An outside mirror on a small shuttle hangs on a bent steel rod, and this piece fixes the rod to the windscreen pillar. The pillar is a 30 mm square tube with two M6 threads in its rear face, on its centreline and 60 mm apart. Taking the lower thread as datum, the 16 mm rod stands upright with its axis 23 mm outboard and 12 mm behind the pillar's face; it starts 10 mm up and is straight to 99 mm. The mirror's centre is 323 mm outboard of the threads and 257 mm above the lower one. Somebody brushing past may push it fore or aft with 100 N, and it must not work loose in rain and vibration. Left and right together, 400 a year.

The rod's front lies 4 mm behind the pillar's face, so a flat 4 mm plate just fills that space and the rod can be welded straight onto it. The plate is 45 x 88 mm in S355. It reaches 32 mm outboard, just past the rod, and the rod lies on it for 64 mm, which gives room for a weld down each side.

A push of 100 N at the mirror turns the foot with 100 x 323 = 32 N m. The weakest section runs through the two 6.6 mm screw holes, where 75 mm of plate is left, and it sees about 160 MPa, or 190 MPa with the twist from the mirror's height. The plate reaches 13 mm inboard of the screws and bears on the pillar there, so each screw is pulled with roughly 1.3 kN. The mirror's height adds about 0.35 kN to one of them, which an M6 still holds easily.

It is symmetrical front to back, so one laser-cut piece serves both sides of the vehicle. It is powder-coated together with its rod.

The model, in CadQuery:

```python
"""Mirror foot. x runs outboard from the threads, y is measured from the middle of the plate's thickness, and z runs up from the road: the lower thread is at z = 965."""

import cadquery as cq

CLEAR = {3: 3.4, 4: 4.5, 5: 5.5, 6: 6.6, 8: 9, 10: 11, 12: 12.2}

MIRROR_FOOT_Z = (965, 1025)

height = MIRROR_FOOT_Z[1] - MIRROR_FOOT_Z[0] + 2 * 14

result = (
    cq.Workplane("XY", origin=(-13, 0, MIRROR_FOOT_Z[0] - 14))
    .box(13 + 32, 4, height, centered=(False, True, False))
    .edges("|Y")
    .fillet(5)
    .copyWorkplane(cq.Workplane("XZ", origin=(0, -2, 0)))
    .pushPoints([(0, z) for z in MIRROR_FOOT_Z])
    .hole(CLEAR[6])
)
```
